An inspection camera is tilted by hand and held by friction. This bracket carries it on a pedestal. The datum is the tilt axis, with x along the level line of sight.
- Pedestal top: 29 mm below the axis, with M5 threads at x ±35, y ±12. A lead with its plug comes up a 22 mm hole at the centre.
- Camera lug: 48 mm wide over its two friction rings, which are 24 mm across. M8 screws enter it along the axis from both sides and squeeze the rings.
- Travel: 0 to 45° upward. A 7 mm stud on each side of the lug, 20 mm from the axis and 10° below the line of sight when level, must meet a stop at both ends, with up to 10 Nm behind it.
- Camera: a 110 mm cylinder, its centre line 78 mm above the axis, from x −43 to 81, with a back that tapers to x −94. It must clear at every angle.
- 100 a year.

The screws must squeeze the rings between two cheeks that can give slightly, so a U folded from 3 mm sheet fits, 48 mm wide inside. I leave it bare in stainless 304, because paint would wear off under the rings.

Each cheek has an 8.4 mm pivot hole and a curved slot, 7.4 mm wide at 20 mm radius, whose ends stop the stud at 0 and 45°. At 10 Nm each stud presses with 250 N. The slot starts 16.3 mm from the axis, so the 24 mm ring lies on whole metal.

When the camera looks up, its rear end comes down towards the cheeks. Their rear edges therefore lean forward, from x −47 near the foot to −17 at the top, and the top stays 20 mm above the axis. The 94 mm foot takes four M5 screws outside the lug's swing and has a 22 mm hole for the lead.

The model, in CadQuery:

```python
"""Tilt yoke."""

import math

import cadquery as cq

CLEAR = {3: 3.4, 4: 4.5, 5: 5.5, 6: 6.6, 8: 9, 10: 11}  # ISO 273 medium


def grid(xs, ys):
    return [(x, y) for x in xs for y in ys]


def pair(half, middle=0):
    return (middle - half, middle + half)


DECK_Z = 535
PIVOT_Z = 612
TILT_RANGE = (0, 45)
PEDESTAL_H = 48
CAMERA_CABLE_HOLE = 22
YOKE_T, YOKE_IN, YOKE_FOOT, YOKE_TOP, YOKE_UP, YOKE_SCREWS = 3, 48, 94, (-17, 33), 20, grid(pair(35), pair(12))
YOKE_DOWN = PIVOT_Z - DECK_Z - PEDESTAL_H
STOP_R = 20
STOP_ANGLE = -10
STOP_SLOT = 7
ON_FLOOR = (True, True, False)


def bore(diameter, low, high, spots=((0, 0),)):
    return cq.Workplane("XY", origin=(0, 0, low)).pushPoints(spots).circle(diameter / 2).extrude(high - low)


def trough(width, low, radius):
    """A block up to the top of the yoke, with its two long bottom edges rounded."""
    return (
        cq.Workplane("XY", origin=(0, 0, low))
        .box(YOKE_FOOT, width, YOKE_UP - low, centered=ON_FLOOR)
        .edges("|X and <Z")
        .fillet(radius)
    )


def polar(radius, angle):
    return (radius * math.cos(math.radians(angle)), radius * math.sin(math.radians(angle)))


def yoke_cheek(reach):
    """One cheek about the tilt axis, with the curved slot whose ends are the stops."""
    foot = -YOKE_DOWN + 2 * YOKE_T
    cheek = (
        cq.Workplane("XZ")
        .polyline([
            (-YOKE_FOOT / 2, -YOKE_DOWN), (YOKE_FOOT / 2, -YOKE_DOWN), (YOKE_FOOT / 2, foot + 10), (YOKE_TOP[1], YOKE_UP),
            (YOKE_TOP[0], YOKE_UP), (-YOKE_FOOT / 2, foot + 10),
        ])
        .close()
        .extrude(reach, both=True)
        .edges("|Y and >Z")
        .fillet(6)
    )
    pivot = cq.Workplane("XZ").circle(8.4 / 2).extrude(reach, both=True)

    start = STOP_ANGLE + TILT_RANGE[0] + 0.5
    end = STOP_ANGLE + TILT_RANGE[1] - 0.5
    middle = (start + end) / 2
    inner = STOP_R - (STOP_SLOT + 0.4) / 2
    outer = STOP_R + (STOP_SLOT + 0.4) / 2
    travel = (
        cq.Workplane("XZ")
        .moveTo(*polar(inner, start))
        .threePointArc(polar(inner, middle), polar(inner, end))
        .tangentArcPoint(polar(outer, end), relative=False)
        .threePointArc(polar(outer, middle), polar(outer, start))
        .tangentArcPoint(polar(inner, start), relative=False)
        .close()
        .extrude(reach, both=True)
    )
    return cheek.cut(pivot).cut(travel)


out = YOKE_IN / 2 + YOKE_T
result = (
    trough(2 * out, -YOKE_DOWN, 2 * YOKE_T)
    .cut(trough(YOKE_IN, -YOKE_DOWN + YOKE_T, YOKE_T))
    .intersect(yoke_cheek(out + 1))
    .cut(bore(CLEAR[5], -YOKE_DOWN, 0, YOKE_SCREWS))
    .cut(bore(CAMERA_CABLE_HOLE, -YOKE_DOWN, 0))
)
```
